- Job: one at each end of a ballast release. It ties two upright side plates together and hangs them on a bulkhead.
- Datum: the bulkhead's face, and the lower edge of the side plates.
- Side plates: 6 mm titanium, 180 high. Sleeves between them set their inner faces 14 apart. Each has two 9 mm holes, 15 from the bulkhead, at heights 20 and 160.
- Bulkhead: 25 mm polyethylene with two 9 mm holes on the centre line, at heights 50 and 130, reached from its far side.
- At one of the two ends a trip lever turns between the plates, 42 from the bulkhead at height 102. When upright, its back edge is 12 from the pivot and must stop against the post.
- Load: half of 112 kg at 2 g, so 1.1 kN downward.
- Months in sea water, touching titanium.
- Two a year.

The gap and the lever fix the section. The post is 14 thick, the same as the sleeves, so the bolts clamp plates, sleeves and posts to one width. It is 30 deep: 42 − 12 puts its face exactly where the upright lever has to stop.

That makes it a piece of flat bar, sawn to the plates' 180 and drilled. Grade 2 titanium matches the side plates, so there is no galvanic couple between them.

Two 9 mm cross holes take the plates' bolts. Two M8 threads, 18 deep, enter from the bulkhead side at heights 50 and 130, 30 mm from the cross holes, so they never meet. Their core holes stop about 8 mm short of the lever's stop face. Each screw carries 1100 / 2 = 550 N across its shank, which is little for an M8.

The model, in CadQuery:

```python
"""Release post.

Z = 0 is the lower edge of the side plates. X = 0 is the post's middle, so the bulkhead's face is at X = -15.
The constants that end in _Z are heights on the vehicle, where that lower edge is at 420.
"""

import cadquery as cq

CHEEK_Z = (420, 600)
POST_W = 30
POST_T = 14
POST_BOLT_Z = (440, 580)
POST_SCREW_Z = (470, 550)
PITCH = {3: 0.5, 4: 0.7, 5: 0.8, 6: 1, 8: 1.25, 10: 1.5, 12: 1.75, 16: 1.5}
CLEAR = {3: 3.4, 4: 4.5, 5: 5.5, 6: 6.6, 8: 9, 10: 11, 12: 13.5}


def drill(face, spots, d, depth):
    return face.pushPoints(spots).circle(d / 2).extrude(depth)


def tap(face, spots, d, depth):
    """A blind thread, with its core hole three pitches deeper."""
    thread = drill(face, spots, d, depth)
    core = drill(face, spots, d - PITCH[d], depth + 3 * PITCH[d])
    return thread.union(core)


low, high = CHEEK_Z
back = cq.Workplane("XZ", origin=(0, POST_T / 2, 0))
side = cq.Workplane("YZ", origin=(-POST_W / 2, 0, 0))

result = (
    cq.Workplane("XY")
    .box(POST_W, POST_T, high - low, centered=(True, True, False))
    .cut(drill(back, [(0, z - low) for z in POST_BOLT_Z], CLEAR[8], POST_T))
    .cut(tap(side, [(0, z - low) for z in POST_SCREW_Z], 8, 18))
)
```
